- Holds the lower part of a survey staff in place on a cart while the staff slides, turns and leans.
- Datum: top face of the support plate, on the guide's axis.
- Staff: 28 × 34 mm anodised tube, 4 mm corner radii. Its lowest 90 mm are a nylon shoe of the same section, which stands in the guide when the staff is fully raised. The staff turns fully, slides up and down, and leans up to 13.6° any way about a point 15 mm above the plate.
- Support plate: 5 mm thick, 56 mm hole, four M4 threads on a 66 mm circle.
- A lift's joint stands on the same plate from 69 mm off the axis.
- Side force about 20 N. The staff must not be scratched or jam, and play should be small.
- Grit and rain fall through; no lubricant.
- 10 pieces a year.

A staff that turns needs a round hole, and one that leans needs a short one. Across its rounded corners the staff measures 40.8 mm. At 13.6° that grows to 42.0, and a 1 mm high band adds 0.2. The band's bore is 42.4 mm, which leaves 0.2 mm.

The band sits at the leaning point, 15 mm above the plate. Above and below it the bore opens at 20°, 6° more than the staff leans, so only the band touches. Grit falls out below.

Acetal slides dry on anodised aluminium and is softer than the tube's surface. When the staff is fully raised the band bears on the nylon shoe, and acetal runs dry on nylon too. All surfaces are round, so the guide is turned, with each flare bored from its own side.

The boss is 56 mm across and 23 mm high, with about 4 mm of wall at the top flare. The flange is 76 mm across and 7 mm thick. M4 heads sit on it with 1.5 mm to the boss and to the edge.

The model, in OpenSCAD:

```openscad
// Lower guide.

$fn = 96;

CLEAR_4 = 4.5;
PLATE = 5;
HALF = 10;
Z_LOW = 110;
Z_GUIDE = 140;
GUIDE_BORE = 42.4;  // the staff's diagonal at full lean is 42.2
GUIDE_BAND = 1;
GUIDE_FLARE = 20;
GUIDE_BOSS = 56;
GUIDE_FLANGE = 76;
GUIDE_SCREWS = 66;
GUIDE_THICK = 7;
GUIDE_HEIGHT = 23;
Z_GUIDE_PLATE = Z_LOW + HALF + PLATE;
eps = 0.01;


module holes(d, circle_d, count, depth, start = 45) {
    for (k = [0 : count - 1])
        rotate([0, 0, start + 360 * k / count])
            translate([circle_d / 2, 0, -eps])
                cylinder(d = d, h = depth + 2 * eps);
}


// A short band between two flares, so that the staff can lean in it.
function guide_bore() =
    let (
        r = GUIDE_BORE / 2,
        flare = tan(GUIDE_FLARE),
        middle = Z_GUIDE - Z_GUIDE_PLATE,
        low = middle - GUIDE_BAND / 2,
        high = middle + GUIDE_BAND / 2
    )
    [
        [r + flare * (GUIDE_HEIGHT - high), GUIDE_HEIGHT],
        [r, high],
        [r, low],
        [r + flare * low, 0]
    ];


function guide_profile() = [
    [GUIDE_FLANGE / 2, 0],
    [GUIDE_FLANGE / 2, GUIDE_THICK],
    [GUIDE_BOSS / 2, GUIDE_THICK],
    [GUIDE_BOSS / 2, GUIDE_HEIGHT - 0.5],
    [GUIDE_BOSS / 2 - 0.5, GUIDE_HEIGHT]
];


difference() {
    rotate_extrude()
        polygon(concat(guide_profile(), guide_bore()));
    holes(CLEAR_4, GUIDE_SCREWS, 4, GUIDE_THICK);
}
```
